A light wraps round two corners of a robot's plastic shell, and needs a recess to sit in: 400 pieces a year.

Datum: robot centre on the ground, X forward, Y left; this is the front right corner. The ABS shell is 3 thick and leans in 1.5 degrees. At Z 224 its outside lies at X 433 and Y -283, with a 68 corner radius. An opening runs round the corner from Z 380 to Z 408. Its upper edge ends at X 237 and Y -160, and both ends slant 43 degrees, longer at the top.

The shell is vacuum-formed and cannot include the recess itself.

A light guide, 6 x 6, lies at Z 401 to 407 with its back 10 behind the shell's outside. A thin LED strip lies in a groove in the guide's back, 2.2 deep, and has its lead at X 264. Only the recess should be seen from outside.

The piece follows a curved, leaning wall, with a floor that slopes inward, so it has to be moulded. ABS bonds well to a shell of the same plastic and matches its look.

To keep the mould cheap at this volume, I leave the recess open at the top. The mould then opens straight upward and needs no slides. The light guide and the edge of the shell's opening hide the gap.

From the lower edge the floor slopes back until it is 10 deep just below the light guide, and then stands upright as its back wall. It throws the light out and holds no dust. Floor and back wall are 2 to 2.3 mm thick, and the two end walls nearly 4.

A rim runs 4 mm past the opening below and at both ends, behind the shell, with 0.1 for glue. A 4 mm hole for the lead is drilled afterwards, because it lies across the mould's pull.

CAD program (build123d, mm):

```python
"""Right bezel."""

import math
from functools import cache
from build123d import *

SKIN = 3
SHELL_X = 433
SHELL_Y = 283
SHELL_R = 68
SHELL_Z = 224
SHELL_DRAFT = 1.5
TRIM_R = 4  # the router rounds the sharp tips of the openings
SLANT = 43
SCOOP_Z, SCOOP_X, SCOOP_Y, SCOOP_DEPTH, BEZEL_RIM = (380, 408), 237, 160, 10, 4
GUIDE_T = 6
LAMP_X = 264
GUIDE_Z = SCOOP_Z[1] - GUIDE_T - 1
UP = (Align.CENTER, Align.CENTER, Align.MIN)
CUT = Mode.SUBTRACT


def tan(degrees):
    return math.tan(math.radians(degrees))


def level(z):
    return Plane.XY.offset(z)


def outline(points, radius=0):
    """A polygon with rounded corners; a point's third number is its own radius."""
    turn = sum(a[0] * b[1] - a[1] * b[0] for a, b in zip(points, [*points[1:], points[0]]))
    with BuildSketch(mode=Mode.PRIVATE) as sketch:
        Polygon(*[p[:2] for p in (points if turn > 0 else points[::-1])], align=None)
        for x, y, *own in points:
            if r := (own or [radius])[0]:
                fillet(sketch.vertices().sort_by_distance((x, y, 0))[0], r)
    return sketch.sketch


def window(x0, x1, y0, y1, radius=0):
    return outline([(x0, y0), (x1, y0), (x1, y1), (x0, y1)], radius)


def pad(plane, sketch, amount, mode=Mode.ADD):
    """Extrudes a sketch from a plane."""
    extrude(plane * sketch, amount, dir=plane.z_dir, mode=mode)


def pegs(plane, points, d, length, mode=Mode.ADD):
    """Cylinders that rise from a plane, or sink into it if the length is negative."""
    with Locations(plane.offset(min(length, 0))), Locations(*points):
        Cylinder(d / 2, abs(length), align=UP, mode=mode)


def holes(plane, points, d, depth):
    pegs(plane, points, d, -depth, CUT)


def lean(z):
    """How far the shell's wall stands in from its rim at a height."""
    return (z - SHELL_Z) * tan(SHELL_DRAFT)


def shell_plan(inset):
    return window(inset - SHELL_X, SHELL_X - inset, inset - SHELL_Y, SHELL_Y - inset, SHELL_R - inset)


def scoop_opening(tip, end, grow=0, rise=0):
    """One leg of a corner light's opening, from its slanted tip to beyond the corner."""
    low, high = SCOOP_Z[0] - grow, SCOOP_Z[1] + rise
    slant = [(tip - grow / math.cos(math.radians(SLANT)) + (SCOOP_Z[1] - z) * tan(SLANT), z) for z in (high, low)]
    return outline([*slant, (end, low, 0), (end, high, 0)], TRIM_R + grow)


@cache
def scoop_room(grow=0, rise=0):
    """What the opening at the front left corner takes out of the wall."""
    with BuildPart() as room:
        pad(Plane.XZ, scoop_opening(SCOOP_X, SHELL_X + 10, grow, rise), -SHELL_Y - 10)
        pad(Plane.YZ, scoop_opening(SCOOP_Y, SHELL_Y + 10, grow, rise), SHELL_X + 10, Mode.INTERSECT)
    return room.part


def shell_layer(*steps):
    """A loft through the shell's plan, at (height, depth under the skin)."""
    return loft([level(z) * shell_plan(depth + lean(z)) for z, depth in steps], ruled=True, mode=Mode.PRIVATE)


BEZEL_Z = (SCOOP_Z[0] - BEZEL_RIM, SCOOP_Z[1] + 2)
LAMP_HOLE = (LAMP_X, SHELL_Y - lean(GUIDE_Z) - SCOOP_DEPTH + 1, GUIDE_Z + GUIDE_T / 2), GUIDE_T - 2


@cache
def bezel_back():
    """All that lies behind the shell's wall at a bezel, less its scoop, which is open upward."""
    low, high = BEZEL_Z[0] - 2, BEZEL_Z[1] + 2
    scoop = scoop_room(0.3, 30) - shell_layer((low, SKIN - 1), (SCOOP_Z[0] - 2, SKIN - 1), (GUIDE_Z - 1, SCOOP_DEPTH), (high, SCOOP_DEPTH))
    return shell_layer((low, SKIN + 0.1), (BEZEL_Z[1], SKIN + 0.1)) - scoop


@cache
def make_left_bezel(drilled=True):
    """The scoop of a corner light, with a rim that is bonded behind the wall."""
    # the scoop would lock the shell in its forming tool, so it is a moulding of its own
    low, high, wall = BEZEL_Z[0] - 4, BEZEL_Z[1] + 2, 2.2
    with BuildPart() as bezel:
        add(bezel_back() & scoop_room(BEZEL_RIM, 30))
        add(shell_layer((low, SKIN + wall), (SCOOP_Z[0], SKIN + wall), (GUIDE_Z - 2, SCOOP_DEPTH + wall - 0.2), (high, SCOOP_DEPTH + wall - 0.2)), mode=CUT)
        if drilled:
            holes(Plane(origin=LAMP_HOLE[0], z_dir=(0, 1, 0)), [(0, 0)], LAMP_HOLE[1], 4)
    return bezel.part


@cache
def make_right_bezel():
    with BuildPart() as bezel:
        add(make_left_bezel().mirror(Plane.XZ))
    return bezel.part


result = make_right_bezel()
```
